Design the upper deck of a six-rotor drone, which ties the roots of six arms together and carries the battery. Arms lie at 30° and every 60° on from the centre, each with four M2.5 threads below the plate: two at 106 mm radius, 23 mm apart, and two at 86 mm, 17 mm apart; full thrust loads the plate with about 37 N in its plane at each arm. A battery 44 mm wide, 137 mm long and 440 g lies along y on the centre, held by two 20 mm straps at y = ±17 that pass down beside it, and landings reach 3 g; the yearly need is 10,000.

Thrust loads this plate mainly in its own plane, where a thin sheet is stiff. I rout it from 1.6 mm FR4, which also insulates it from the wiring around it.

Lobes out to 111 mm carry the 24 screw holes, 2.7 mm for M2.5. Six windows lighten the field between the arms. They leave spokes about 17 mm wide running straight to the arm roots, and a 13 mm rim at the flats.

The straps pass through slots 7 x 24 mm at x = ±35. Their inner edges stand at 31.5 mm, outside the battery's 22 mm half width, so each strap pulls down and inward over the pack. A second row of slots, 26 mm long, lies at x = ±19.5. At least 7 mm of laminate remains between slots and windows. The battery's 13 N at 3 g spreads over the middle of the plate.

CAD program (CadQuery, mm):

```python
"""Top plate."""

import math
import cadquery as cq

ARM_ANGLES = (330, 150, 90, 270, 30, 210)  # rotors 1 to 6
PLATE_T = 1.6
LOBE_R, LOBE_HALF, FLAT_R, LOBE_BLEND = 111, 16, 78, 18
TOP_LOBE_ROOT = 20
ROOT_R = 106
POST_HOLES = [(0, -11.5), (0, 11.5)]  # from the root's screw line
TAB_HOLES = [(-20, -8.5), (-20, 8.5)]
FRAME_HOLE_D = 2.7
WINDOW_IN, WINDOW_OUT, WINDOW_HALF, WINDOW_CORNER = 46.5, 65, 27.5, 4.5
STRAP_SLOTS = [(35, 17, 24), (19.5, 20.5, 26)]  # x, y, length
STRAP_SLOT_W = 7


def turned(x, y, angle):
    a = math.radians(angle)
    return (x * math.cos(a) - y * math.sin(a), x * math.sin(a) + y * math.cos(a))


def from_axis(edge):
    center = edge.Center()
    return math.hypot(center.x, center.y)


def lobed_plate(lobe_root):
    """Six lobes, blended into the flats between them."""
    inner = (FLAT_R - lobe_root / 2) / math.cos(math.radians(30))
    lobe = [(inner, -lobe_root), (LOBE_R, -LOBE_HALF), (LOBE_R, LOBE_HALF), (inner, lobe_root)]
    points = [turned(x, y, angle) for angle in sorted(ARM_ANGLES) for x, y in lobe]
    middle = (inner + LOBE_R) / 2
    return (
        cq.Workplane("XY")
        .polyline(points)
        .close()
        .extrude(PLATE_T)
        .edges("|Z")
        .filter(lambda e: from_axis(e) < middle)
        .fillet(LOBE_BLEND)
        .edges("|Z")
        .filter(lambda e: from_axis(e) > LOBE_R)
        .fillet(1)
    )


def frame_holes(holes):
    return [turned(ROOT_R + x, y, angle) for angle in ARM_ANGLES for x, y in holes]


plate = lobed_plate(TOP_LOBE_ROOT)

window = (
    cq.Workplane("XY")
    .moveTo(WINDOW_OUT, -WINDOW_HALF)
    .threePointArc((WINDOW_IN, 0), (WINDOW_OUT, WINDOW_HALF))
    .close()
    .extrude(PLATE_T)
    .edges("|Z")
    .fillet(WINDOW_CORNER)
)
for i in range(len(ARM_ANGLES)):
    plate = plate.cut(window.rotate((0, 0, 0), (0, 0, 1), i * 360 / len(ARM_ANGLES)))

for x, y, length in STRAP_SLOTS:
    slots = cq.Workplane("XY").rarray(2 * x, 2 * y, 2, 2).slot2D(length, STRAP_SLOT_W, 90).extrude(PLATE_T)
    plate = plate.cut(slots)

holes = (
    cq.Workplane("XY")
    .pushPoints(frame_holes(POST_HOLES + TAB_HOLES))
    .circle(FRAME_HOLE_D / 2)
    .extrude(PLATE_T)
)

result = plate.cut(holes)
```
